The upper cover of a farm drone's body keeps rain and spray off its electronics, yet must let satellite and radio signals in and warm air out; 120 a year. From the body's centre in the plane of the arms (x sideways, y ahead), it meets a lower cover on a 3 mm foam strip squeezed to 2 mm, closes over four diagonal arms with 60 mm foam collars, and fits round two battery holders, 262 mm wide, that begin at x = ±200 and rise through it. It is screwed to M5 threads 13 mm up in posts with faces at (±60, ±294), and clears 44 mm antennas that reach 83 mm up at (85, 212) and (−85, −212), while a camera looks out ahead at 47 mm.

A metal cover would blind the antennas, so this is plastic: ASA, which stands sunlight. At about 570 × 610 mm and 120 a year, an injection mould can't pay, so it is vacuum formed and routed. The wall is 2.5 mm nominal, and the sides lean 3° to leave the mould.

The roof is up to 123 mm high, with its humps near the antennas. The edge stops 1 mm above the arm plane, which is half of the squeezed seam.

The arm openings are 56.8 mm, so each collar is pressed 1.6 mm all round. The notches leave 3 mm round the battery holders for a sponge seal. Four 10 mm holes take rubber grommets at the posts.

Two 46 × 22 mm slots in the roof are meant to let warm air out, and a 20 mm hole serves the camera. Left open, they would let rain in, so each slot gets a 58 × 34 mm self-adhesive ePTFE vent membrane and the camera hole a 32 × 32 mm clear film, all stuck on from inside with a 6 mm lap.

But such a membrane only evens out pressure. Air that is 20 K warmer is about 0.08 kg/m³ lighter, so 0.1 m of it pushes up with 0.08 × 9.81 × 0.1 = 0.08 Pa, while these membranes are rated for flow at some 7000 Pa. Hardly any warm air leaves, so that need is missed. In place of its membrane, each slot must get a plastic rain hood, bonded on from outside, with a raised rim round the slot and its mouth facing down and to the rear. The hoods must still be tried under rain and spray.

CAD program (CadQuery, mm):

```python
"""Canopy."""

import math
import cadquery as cq

ARM_Z = 725
ROOT_ANGLES = (45, 135, 225, 315)
COLLAR_D, COLLAR_L, COLLAR_R, COLLAR_SQUEEZE = 60, 38, 308, 1.6  # closed-cell EPDM foam, squeezed by a third
DECK_GAP = 60
UPPER_T = 3
DECK_Z = ARM_Z + DECK_GAP / 2 + UPPER_T
POST_SIDE = 13
SHELL_POST_X = 60
SHELL_POST_Y = 294
HOLDER_X = 200
HOLDER_W = 262
PACK_DEPTH = 105
SHELL_ROWS = ((0, 306, 108), (26, 306, 111), (52, 306, 119), (78, 305, 123), (104, 303, 119), (130, 299, 106),
              (156, 293, 95), (180, 284, 93), (202, 272, 95), (222, 256, 95), (240, 235, 91), (255, 210, 83),
              (268, 180, 71), (278, 144, 54), (285, 105, 32))
CANOPY_FULL = 3.6  # power of its superelliptic sections
SHELL_WALL, SHELL_DRAFT, SHELL_SKIRT, SEAM_GAP = 2.5, 3, 10, 2
NOTCH_PLAY = 3
NOTCH_CORNER = 7
VENT_X, VENT_Y, VENT_L, VENT_W = 140, -70, 46, 22
CAMERA_Z, CAMERA_HOLE = DECK_Z + 14, 20
GROMMET_HOLE = 10


def polar(r, angle):
    return r * math.cos(math.radians(angle)), r * math.sin(math.radians(angle))


def shell_arch(x, length, height, power):
    """A superelliptic arch across the shell, from a skirt that is trimmed off, leaning in by the draft."""
    arch = []
    for k in range(25):
        c, s = polar(1, 7.5 * k)
        r = (abs(c) ** power + abs(s) ** power) ** (-1 / power)
        rise = (height + SHELL_SKIRT) * r * s
        arch.append(cq.Vector(x, (length - rise * math.tan(math.radians(SHELL_DRAFT))) * r * c, rise - SHELL_SKIRT))
    return arch


def within(arches, i, k, wall):
    """The point one wall under point k of arch i; the end arches stay flat, and the feet stay level."""
    last, p = len(arches) - 1, arches[i][k]
    along = arches[min(i + 1, last)][k] - arches[max(i - 1, 0)][k]
    across = arches[i][min(k + 1, 24)] - arches[i][max(k - 1, 0)]
    x, y, z = (p + along.cross(across).normalized() * wall).toTuple()
    return cq.Vector(x if 0 < i < last else p.x - math.copysign(wall, p.x), y, z if 0 < k < 24 else -SHELL_SKIRT - 1)


def shell_body(wall=0):
    """The solid that a shell encloses, dome up; with a wall, the room inside it."""
    rows = [(-x, length, height) for x, length, height in SHELL_ROWS[:0:-1]] + list(SHELL_ROWS)
    arches = [shell_arch(*row, CANOPY_FULL) for row in rows]
    if wall:
        arches = [[within(arches, i, k, wall) for k in range(25)] for i in range(len(arches))]
    wires = [
        cq.Wire.assembleEdges([
            cq.Edge.makeSpline(arch, parameters=list(range(25))),
            cq.Edge.makeLine(arch[-1], arch[0]),
        ])
        for arch in arches
    ]
    return cq.Workplane(obj=cq.Solid.makeLoft(wires))


def pack_notches():
    return (
        cq.Workplane("XY")
        .pushPoints([(s * (HOLDER_X - NOTCH_PLAY + PACK_DEPTH), 0) for s in (1, -1)])
        .rect(2 * PACK_DEPTH, HOLDER_W + 2 * NOTCH_PLAY)
        .extrude(200)
        .edges("|Z")
        .fillet(NOTCH_CORNER)
    )


def canopy_vents():
    return (
        cq.Workplane("XY")
        .pushPoints([(-VENT_X, VENT_Y), (VENT_X, VENT_Y)])
        .slot2D(VENT_L, VENT_W)
        .extrude(200)
    )


above_seam = cq.Workplane("XY", origin=(0, 0, SEAM_GAP / 2)).rect(800, 800).extrude(200)

canopy = (
    shell_body()
    .cut(shell_body(SHELL_WALL))
    .intersect(above_seam)
    .cut(pack_notches())
    .cut(canopy_vents())
)

collar = (
    cq.Workplane("YZ", origin=(COLLAR_R - COLLAR_L, 0, 0))
    .circle(COLLAR_D / 2 - COLLAR_SQUEEZE)
    .extrude(3 * COLLAR_L)
)
for a in ROOT_ANGLES:
    canopy = canopy.cut(collar.rotate((0, 0, 0), (0, 0, 1), a))

grommet_holes = (
    cq.Workplane("XZ")
    .pushPoints([(-SHELL_POST_X, POST_SIDE), (SHELL_POST_X, POST_SIDE)])
    .circle(GROMMET_HOLE / 2)
    .extrude(SHELL_POST_Y + 30, both=True)
)
camera_hole = (
    cq.Workplane("XZ", origin=(0, SHELL_POST_Y, CAMERA_Z - ARM_Z))
    .circle(CAMERA_HOLE / 2)
    .extrude(25, both=True)
)

result = canopy.cut(grommet_holes).cut(camera_hole)
```
